Where a conveyor bends upward, a wheel on each side holds the belt's edge down. Goods must not get in between the incline's side wall and that wheel. This cover closes the gap, one on each side of the belt: 600 a year.

Positions are measured up the incline from the bend roller's axis, and square to the incline from that axis.
- Side wall: flat inner face, with an M6 thread at 115 along and 75 up.
- Belt surface: 42 up. The opening above it may be 4 mm at most, and the cover must not rub.
- Wheel: 60 mm in diameter, its axis 19 along and 72 up; rim reaches 49 along; its face stands 4 mm proud of the wall. The end of its axle, 15 mm thick, stands 7 mm proud.
- Bend: 29° as drawn, and set anywhere from 25 to 45°. The wheel is set with it, its axis then 16 to 30 along.
- A second cover, fixed to the other section, passes over this one with its back 7 mm proud of the wall. At 29° its lower edge hangs 11 mm over the belt at 48 along.
- Load: sliding parts and a careless hand.

Only thin sheet fits: between wheel face and second cover there are 3 mm. I take 1.5 mm DC01, laser-cut, folded and powder-coated.

The plate is 109 mm long. It lies flat on the wall at its screw, then steps in by 5 mm over a length of 12 mm. Its front part runs 1 mm clear of the wheel's face and 0.5 mm behind the other cover. It ends at 32 mm. The wheel's rim reaches 49 mm at the height of the wheel's axis, but lower down it curves away: at 46 mm up it is only 34 mm along. A plate that ends at 48 mm leaves a hole there, under the second cover, 14 mm long and up to 11 mm high, where 4 mm are allowed. The last 2 mm make up for the plate's rounded corner: with the end at 34 mm, 4.6 mm would stay open under it.

The lower edge stands at 46 mm, which leaves the allowed 4 mm over the belt. I make the plate 58 mm high, symmetrical about its screw at 75 mm. Turned over, it fits the other side, so there is one drawing for both hands.

The screw hole is a slot with 14 mm between its centres, and the cover can be set along the incline before the screw is tightened. So long a plate needs this: its front end can stand anywhere from 25 to 39 mm. Before the bend is changed it must be pushed right up, as the axle's end reaches 37 mm at 45°. Then it is set 13 mm beyond the wheel's axis, which is 29 mm at 25°. From 40° on it stays right up.

CAD program (build123d, mm):

```python
"""Incline cheek. With the second cover it hides the hold-down wheel from the goods. x runs down the incline, from 0 on the bend roller's axis. Its screw is on z = 0."""

from build123d import *

RAIL_W = 25
RAIL_UP = 107
NIP_GAP = 4  # the most that a guard leaves open beside a wheel
ROLLER_D = 80
ROLLER_R = ROLLER_D / 2
BELT_T = 2
CHEEK_T, CHEEK_LOW = 1.5, ROLLER_R + BELT_T + NIP_GAP
INCLINE_JOGGLE = 5
INCLINE_CHEEK = [(-141, 0), (-84, 0), (-72, INCLINE_JOGGLE), (-32, INCLINE_JOGGLE)]  # laps the wheel's rim down to the lower edge
INCLINE_CHEEK_SCREW = (-115, 75)


def side(y):
    """A sketch plane in x and z; a negative amount extrudes it toward +y."""
    return Plane.XZ.offset(-y)


def span(x0, x1, y0, y1, radius=0, mode=Mode.ADD):
    """A rectangle by its edges, in the open sketch."""
    with Locations(((x0 + x1) / 2, (y0 + y1) / 2)):
        if radius:
            RectangleRounded(abs(x1 - x0), abs(y1 - y0), radius, mode=mode)
        else:
            Rectangle(abs(x1 - x0), abs(y1 - y0), mode=mode)


def folded(t, *points):
    """Section of a sheet with bends of inside radius t, through the corners of its middle line."""
    with BuildSketch() as section:
        with BuildLine():
            FilletPolyline(*points, radius=1.5 * t)
        trace(line_width=t)
    return section.sketch


def incline_cheek_face(end=INCLINE_CHEEK[-1][0]):
    x, z = INCLINE_CHEEK_SCREW
    with BuildSketch() as face:
        span(INCLINE_CHEEK[0][0], end, CHEEK_LOW - z, z - CHEEK_LOW, 2)
        with Locations((x, 0)):
            SlotCenterToCenter(14, 6.6, mode=Mode.SUBTRACT)
    return face.sketch


face = incline_cheek_face()
line = INCLINE_CHEEK

overlong = [(line[0][0] - 1, line[0][1]), *line[1:-1], (line[-1][0] + 1, line[-1][1])]
with BuildPart() as cheek:
    extrude(folded(CHEEK_T, *overlong), amount=2 * RAIL_UP, both=True)
    extrude(side(0) * face, amount=RAIL_W, both=True, mode=Mode.INTERSECT)

result = cheek.part
```
